A motor must hang off the end of a rail with its shaft up, turning an upright stick. Design the piece that holds it.

Datum: the shaft's axis on the motor's mounting face, x toward the rail, z up. The motor is a NEMA 17: 42.3 mm square, four M3 holes on a 31 mm square and 4.5 mm deep, and a pilot of 22 x 2 mm. The rail is 20 x 20 mm. It starts at x = 26, its top face is at z = 5, and its top slot takes M5 hammer nuts. A socket on the shaft, 14 mm across, turns from z = 3 upward, and its clamp screw at z = 17.5 must be reachable from the side. A string pulls the stick toward the rail with at most 12 N at z = 70. The motor gives off about 1.8 W and may bring the piece to some 52 °C. Build rate: 12 a year.

The pull makes 12 N x 70 mm = 0.84 N m at the motor's face, and the piece must pass it to the rail without letting the stick lean. I print it solid in PETG, which stays firm at 52 °C. It lies top face down, so the bending runs along the layers.

Over the motor it is 10 mm thick. M3 x 14 screws then enter the motor by 4 of its 4.5 mm, and the socket's clamp screw stays 7.5 mm above the plate. A 22.4 mm bore centres the pilot and clears the turning socket.

Toward the rail the width tapers from 48 to 28 mm. A channel 20.2 mm wide and 5 mm deep straddles the rail and keeps the plate straight. Two M5 screws at x = 32 and 52 hold it through the 5 mm roof. The weakest section is at the first screw, with about 5 MPa at 12 N.

The model, in CadQuery:

```python
"""Motor plate."""

import cadquery as cq

CLEAR = {3: 3.4, 4: 4.5, 5: 5.5}  # clearance holes for M3, M4, M5
RAIL = 20
RAIL_LEFT = -127
SADDLE = RAIL + 0.2  # channel of the printed pieces that sit on the rail
NEMA_PITCH = 31
STICK_X = -153
MOUNT_HALF, MOUNT_T, MOUNT_R, MOUNT_TAPER, MOUNT_NECK, MOUNT_REACH, MOUNT_END_R = 24, 10, 4.5, 20, 14, 62, 3
MOUNT_SCREWS = (32, 52)
MOUNT_ROOF, PILOT_BORE = 5, 22.4
LEAD_IN = 0.3

half = [(-MOUNT_HALF, MOUNT_HALF), (MOUNT_TAPER, MOUNT_HALF), (MOUNT_TAPER + MOUNT_HALF - MOUNT_NECK, MOUNT_NECK), (MOUNT_REACH, MOUNT_NECK)]
plate = (
    cq.Workplane("XY")
    .polyline([(x, -y) for x, y in half] + half[::-1])
    .close()
    .extrude(MOUNT_T)
    .edges("|Z and <X")
    .fillet(MOUNT_R)
    .edges("|Z and >X")
    .fillet(MOUNT_END_R)
)
channel = (
    cq.Workplane("XY")
    .box(MOUNT_REACH, SADDLE, MOUNT_T - MOUNT_ROOF, centered=(False, True, False))
    .translate((RAIL_LEFT - STICK_X, 0, 0))
)
plate = (
    plate.cut(channel)
    .faces("<Z")
    .workplane(origin=(0, 0, 0))
    .cskHole(PILOT_BORE, PILOT_BORE + 2 * LEAD_IN, 90)
    .rarray(NEMA_PITCH, NEMA_PITCH, 2, 2)
    .hole(CLEAR[3])
    .pushPoints([(x, 0) for x in MOUNT_SCREWS])
    .hole(CLEAR[5])
)

result = plate
```
